A screened sensor cable, 7.2 mm in diameter, comes down a steel partition beside a transformer and then turns level toward a gland, and it needs one support for both runs, 40 a year. Take the point where the two straight runs would cross as datum: the cable has to be held from 1570 mm above it down to the turn, and from the turn to 420 mm along the level run, always with its axis 43 mm off the partition. The gland is 556 mm along, and the cable needs the last stretch free to swing out and into it. Bends may not be tighter than 55 mm radius, and plastic ties may stand at most 150 mm apart.

Two separate strips would have to be squared and spaced against each other before welding. One strip with a single 90° fold brings both runs into place together, so I cut it by laser from 3 mm mild steel, fold it once and stitch weld it to the partition on its edge.

The legs are 1600 and 450 mm long inside the fold, and the level one ends about 110 mm before the gland, which leaves the cable room to swing out. The strip stands 50 mm off the partition. The cable lies on the inner faces, 7 mm below the free edge, so its axis is at 43 mm.

Slots of 16 × 5 mm follow every 50 mm, 31 on the long leg and 8 on the short one, and a tie in every third keeps to 150 mm. The short leg takes one more in its last slot, which holds the cable as far as 425 - 3.6 = 421 mm along. The first slots are centred 75 mm from the corner. The cable's bend ends 55 + 3.6 = 59 mm from it, so the ties there hold straight cable. The free end corners are rounded to 8 mm.

The part in CadQuery (millimetres):

```python
"""Drop rail. A tie rail with one fold, which leads the sensors' multicore down the partition, z = 0, and along it.

x runs along the level leg and y up the long one, from the inside corner of the fold.
The brief's datum, where the cable's two runs would cross, is at (3.6, 3.6, 43).
"""

import cadquery as cq

SHEET = 3
TIE_RAIL = (550, 50)
DROP_RAIL, DROP_RAIL_FIRST = (450, 1600), 75  # its level and its upright leg; their first slots from the corner
TIE_SLOT = (16, 5)
TIE_PITCH = 50
TIE_BAR = 10

(across, up), height = DROP_RAIL, TIE_RAIL[1]
part = (
    cq.Workplane("XY")
    .polyline([(0, up), (0, 0), (across, 0), (across, -SHEET), (-SHEET, -SHEET), (-SHEET, up)])
    .close()
    .extrude(height)
    .edges(cq.selectors.NearestToPointSelector((0, 0, height / 2)))
    .fillet(SHEET)
    .edges(cq.selectors.NearestToPointSelector((-SHEET, -SHEET, height / 2)))
    .fillet(2 * SHEET)
)
for plane, end, leg in zip(("XZ", "YZ"), (">X", ">Y"), DROP_RAIL):
    part = part.faces(end).edges(">Z").fillet(8)
    slots = (
        cq.Workplane(plane)
        .pushPoints([(along, height - TIE_BAR - TIE_SLOT[1] / 2) for along in range(DROP_RAIL_FIRST, leg, TIE_PITCH)])
        .rect(*TIE_SLOT)
        .extrude(SHEET, both=True)
    )
    part = part.cut(slots)

result = part
```
